Two satellite antennas give our drone its heading, one on each front corner of the frame. Each needs a small carrier that doesn't move when the arms fold.

It goes on the flat top of the fixed hinge block. In the block's axes, x out along the arm, the top covers x = -44 to 15 and y = ±26, with M6 threads at (-12, ±19.5). The antenna stands upright at (-53, -15), just off the block. It has a 30 mm foot, is 69 mm tall, weighs 40 g and takes one M5 screw from below. The left corner is the mirror image of the right one.

Rotor vibration is constant, and it gets rained and sprayed on. That makes 600 a year.

The antenna's axis is only 9 mm beyond the edge of the block, so a flat plate is enough; a bracket with bends would only be more springy. I laser-cut it from 3 mm 5052-H32 and anodise it. A 40 g antenna weighs 0.4 N, so strength is no question. The thickness is there to keep a tall, thin antenna from nodding.

The plate lies across the block's full 52 mm width, held by two M6 screws through 6.6 mm holes. From there its outline tapers back to a rounded corner round the antenna's foot, with a 5.5 mm hole for the M5 screw. The plate rests on the block as far back as x = -44, so only its last 24 mm overhang.

Being flat, with no countersinks, it has no right or left: turned over, the same plate fits the other corner. One drawing and one stock item cover all 600.

The model, in CadQuery:

```python
"""Antenna plate."""

import cadquery as cq

PLATE = 3.04
BLOCK_Y = 26
BASE_BOLTS = [(x, y) for x in (-12, -36) for y in (-19.5, 19.5)]
ANTENNA = (-53, -15)  # on a front hinge base
CLEAR = {3: 3.4, 4: 4.5, 5: 5.5, 6: 6.6, 8: 8.5}

x, y = ANTENNA
corners = [  # (x, y, radius)
    (x - 15, y - 15, 12),
    (x + 12, y - 15, 12),
    (-34, -BLOCK_Y, 10),
    (-4, -BLOCK_Y, 5),
    (-4, BLOCK_Y, 5),
    (-34, BLOCK_Y, 10),
    (x - 15, y + 10, 12),
]

part = cq.Workplane("XY").polyline([c[:2] for c in corners]).close().extrude(PLATE)
for cx, cy, radius in corners:
    corner = cq.selectors.NearestToPointSelector((cx, cy, PLATE / 2))
    part = part.edges("|Z").edges(corner).fillet(radius)

result = (
    part.faces(">Z")
    .workplane(origin=(0, 0, 0))
    .pushPoints(BASE_BOLTS[:2])
    .hole(CLEAR[6])
    .pushPoints([ANTENNA])
    .hole(CLEAR[5])
)
```
